The domed aft cover of a Jupiter entry probe needs two vents. During launch they let 0.32 m³ of air out; together they need an effective area of about 25 cm². During entry the hot wake radiates straight at them, and it must not see the parachute and wiring inside.

Each vent sits in a 62 mm hole, square to the dome. Take the inner face of the dome's metal shell as datum; its radius is 612 mm. The outer face of the heat shield lies 11.3 mm above it. Inside, the blanket is cut back to 78 mm across, and there is 60 mm of free depth, 110 mm wide. The vent must stay put at 250 g and must not stand proud of the shield. We need two, once.

Air has to get out while radiation may not get in, so the path needs a corner. I make a cup: air enters it through eight slots in its side, 16 mm wide and 22 mm long, and leaves by its open 50 mm mouth, while radiation straight through the mouth meets a solid floor 12 mm thick. In a cup alone, slanting rays, about 15° to 64° off the axis, would still pass straight out through a slot, and the wake would see the parachute and wiring. So a phenolic dish is bonded under the floor, 100 mm across and 92 mm inside, with a 4 mm bottom and a wall that rises to 20 mm below the shell: the rays are at least 24 mm down when they meet it. The slots, from 14 to 36 mm below the shell, make up for the air's extra turn: with round 16 mm holes, two vents would have only 22.5 cm². What still gets through by reflection is to be tested.

The slots total 23.8 cm² and the mouth has 19.6 cm². The ring between cup and dish has 36 cm², and the gap over the dish's rim, 13 mm high under the 5 mm blanket, about 38 cm². In series they act like 13.1 cm², so two vents give 26 cm², against the 25 cm² asked for. The slots leave webs of about 3.4 mm at the bore.

Phenolic laminate chars instead of melting, and insulates. The cup is turned and bored, and its slots are milled, before the dish is bonded on. The cup reaches 50 mm inward and the dish 54 mm, of the 60 mm free. The cup's flat rim ends 1 mm below the shield's face as measured on the cup's axis. The dome curves away from there, which leaves 0.1 to 0.6 mm at the rim itself.

A 76 mm flange, turned to the dome's curve, is bonded under the shell. At 250 g the cup and dish, together 0.2 kg, pull forward with 0.5 kN, away from that bond. With the bending, its 15 cm² see about 0.7 MPa, which is little for a structural adhesive.

Both vents lie on the same side of the dome, 60° apart. The dishes, 0.09 kg each, shift the centre of mass of the 338 kg probe by about 0.2 mm, and I ask the designer of its balance plates to take that up.

The part in OpenSCAD (millimetres):

```openscad
/*
Vent baffle. A cup of ablator: the air turns a corner in it, and radiation straight down its mouth meets its floor.
Slanting rays that leave by its side slots meet the dish under it.

z runs outward along the cup's axis, from a glue line (0.08) under the inner face of the dome's shell.
*/

$fn = 96;

SHELL = 0.8;
GLUE_LINE = 0.08;  // between the flange and the shell
DOME_R = 621;
DOME_TOP = 923;
CROWN_THICK = 10.4;
DOME_INNER_R = 613.8;
AFT_BOND = 1.0;
HOLDER_FLANGE = 5;
PORT_TILT = 46;
BAFFLE_D = 62;
BAFFLE_BORE = 50;
BAFFLE_L = 50;
BAFFLE_FLOOR = 12;
BAFFLE_FLANGE_D = 76;
BAFFLE_HOLE = 16;
BAFFLE_HOLES = 8;
BAFFLE_HOLE_Z = -25;
BAFFLE_SLOT = 22;  // length of each side hole along the cup's axis
BAFFLE_DISH_D = 100;
BAFFLE_DISH_WALL = 4;
BAFFLE_DISH_RIM = -20;  // slanting rays are at z = -24 or lower when they meet the dish's wall
LEAD_IN = 0.5;
GLUE = 0.05;
DOME_Z = DOME_TOP - DOME_R;
DOME_INNER_Z = DOME_TOP - CROWN_THICK - DOME_INNER_R;
DOME_SHELL_R = DOME_INNER_R - AFT_BOND - SHELL;
DOME_RING_R = DOME_SHELL_R - GLUE_LINE;
DOME_WALL = DOME_R + (DOME_Z - DOME_INNER_Z) * cos(PORT_TILT) - DOME_RING_R;

// The point (r, z) of a sphere on the axis.
function on_ball(radius, centre, r) = [r, centre + sqrt(radius^2 - r^2)];

// The face of a flange that is bonded under the dome's shell, from its edge inward.
function dome_seat(outer, inner, steps = 8) =
    [for (k = [0:steps]) on_ball(DOME_RING_R, -DOME_RING_R, outer + (inner - outer) * k / steps)];

r = BAFFLE_D / 2 - GLUE;
bore = BAFFLE_BORE / 2;
flange = BAFFLE_FLANGE_D / 2;
top = DOME_WALL - 1;

module cup() {
    rotate_extrude()
        polygon(concat(
            [[0, -BAFFLE_L], [r, -BAFFLE_L], [r, -HOLDER_FLANGE], [flange, -HOLDER_FLANGE]],
            dome_seat(flange, r),
            [[r, top - LEAD_IN], [r - LEAD_IN, top], [bore, top],
             [bore, BAFFLE_FLOOR - BAFFLE_L], [0, BAFFLE_FLOOR - BAFFLE_L]]
        ));
}

module outlet() {
    depth = BAFFLE_D - BAFFLE_BORE;
    translate([BAFFLE_D / 2 - depth, 0, BAFFLE_HOLE_Z])
        rotate([0, 90, 0])
            linear_extrude(depth)
                hull()
                    for (side = [-1, 1])
                        translate([side * (BAFFLE_SLOT - BAFFLE_HOLE) / 2, 0])
                            circle(d = BAFFLE_HOLE);
}

// The dish is a piece of its own, bonded under the floor once the slots are milled
dish = BAFFLE_DISH_D / 2;
bottom = -BAFFLE_L - BAFFLE_DISH_WALL;

module dish() {
    rotate_extrude()
        polygon([
            [0, bottom], [dish, bottom], [dish, BAFFLE_DISH_RIM],
            [dish - BAFFLE_DISH_WALL, BAFFLE_DISH_RIM],
            [dish - BAFFLE_DISH_WALL, -BAFFLE_L], [0, -BAFFLE_L]
        ]);
}

union() {
    difference() {
        cup();
        for (k = [0:BAFFLE_HOLES - 1])
            rotate([0, 0, 360 * k / BAFFLE_HOLES])
                outlet();
    }
    dish();
}
```
